- Connects the single leg on each side of a drone to the middle of its skid.
- Datum: the skid's axis at mid-length; z up the leg, y along the skid.
- Leg: carbon tube, 22 outside, 20 inside, square to the skid, its end at z = 12. It has a notch 3.1 wide and 12 long at +y for setting its angle.
- Skid: carbon tube, 16 outside, 14 inside, running through. It should be replaceable with a hand tool.
- The leg leans 20° from plumb, its top toward -x. Foam sleeves on the skid hold its axis 17 above the ground and begin at y = ±83.
- Load: 180 N upward on one sleeve, at y = 138, in a hard landing.
- Wet grass, grit and sun.
- 240 a year.

The landing load puts 180 × 138 = 25 N m through the joint. 6061 is strong enough: in the neck, 27 mm outside and 22.25 mm inside, that is 25,000 / 1,040 mm³ = 24 MPa. At 240 a year the tee is milled from solid, then anodised.

- The leg is bonded 28 mm deep. A 3 mm dowel enters its notch and keeps the skid in line with the aircraft.
- The skid is clamped, not bonded, because it is what the ground damages. A 3 mm slit and one M3 screw close a 16.05 mm bore round it.
- The bore is 28 mm long. The landing moment presses its ends with about 6 × 25,000 / (16 × 28²) = 12 MPa.
- The body round the skid has a radius of 11 mm. That leaves 3 mm of wall and keeps it 6 mm off level ground.
- The screw's lug stands to one side, where the lean of the leg lifts it.

The model, in CadQuery:

```python
"""Skid tee. z runs up the leg and y along the skid."""

import math

import cadquery as cq

SIDES = (1, -1)
CLEAR = {3: 3.4, 4: 4.5}
LEAD_IN = 0.5
GLUE_GAP = 0.25
DOWEL_D = 3
DOWEL_GLUE = 0.03
KEY_L = 6
KEY_AT = 9
CLAMP_PLAY = 0.05
LEG_D = 22
SKID_D = 16
TEE_W, TEE_R, TEE_SEAT, TEE_TOP, TEE_NECK = 28, 11, 12, 40, 27
TEE_LUG, TEE_SCREW, TEE_FILLET = (20, -5), 16, 5.2
BRACKET_SLIT = 3


def lathed(points):
    """A solid of revolution about z through points (radius, z)."""
    return cq.Workplane("XZ").polyline(points).close().revolve(360, (0, 0, 0), (0, 1, 0))


def bored(d, depth, lead=LEAD_IN):
    """The room of a flat-bottomed bore with its lead-in, down from z = 0."""
    return lathed([(0, 0), (d / 2 + lead, 0), (d / 2, -lead), (d / 2, -depth), (0, -depth)])


def tee_foot():
    reach, low = TEE_LUG
    corner = math.sqrt(TEE_R**2 - low**2)
    return (
        cq.Workplane("XZ")
        .moveTo(-TEE_R, 0)
        .lineTo(-TEE_W / 2, TEE_SEAT - 3)
        .lineTo(-TEE_W / 2, TEE_SEAT)
        .lineTo(reach, TEE_SEAT)
        .lineTo(reach, low)
        .lineTo(corner, low)
        .threePointArc((0, -TEE_R), (-TEE_R, 0))
        .close()
        .extrude(TEE_W / 2, both=True)
        .edges(cq.selectors.NearestToPointSelector((corner, 0, low)))
        .fillet(TEE_FILLET)
    )


neck = cq.Workplane("XY", origin=(0, 0, TEE_SEAT)).circle(TEE_NECK / 2).extrude(TEE_TOP - TEE_SEAT)
tee = tee_foot().union(neck)

tee = tee.cut(bored(LEG_D + GLUE_GAP, TEE_TOP - TEE_SEAT).translate((0, 0, TEE_TOP)))
for s in SIDES:
    skid = bored(SKID_D + CLAMP_PLAY, TEE_W).translate((0, 0, TEE_W / 2))
    tee = tee.cut(skid.rotate((0, 0, 0), (1, 0, 0), s * 90))

tee = tee.cut(cq.Workplane("XY").box(TEE_W, TEE_W, BRACKET_SLIT, centered=(False, True, True)))

screw = cq.Workplane("XY", origin=(TEE_SCREW, 0, 0))
tee = tee.cut(screw.circle(1.5).extrude(TEE_TOP))
tee = tee.cut(screw.circle(CLEAR[3] / 2).extrude(-TEE_TOP))

key = (
    cq.Workplane("XZ", origin=(0, TEE_NECK / 2, TEE_SEAT + KEY_AT))
    .circle((DOWEL_D + DOWEL_GLUE) / 2)
    .extrude(KEY_L)
)
tee = tee.cut(key)

result = tee
```
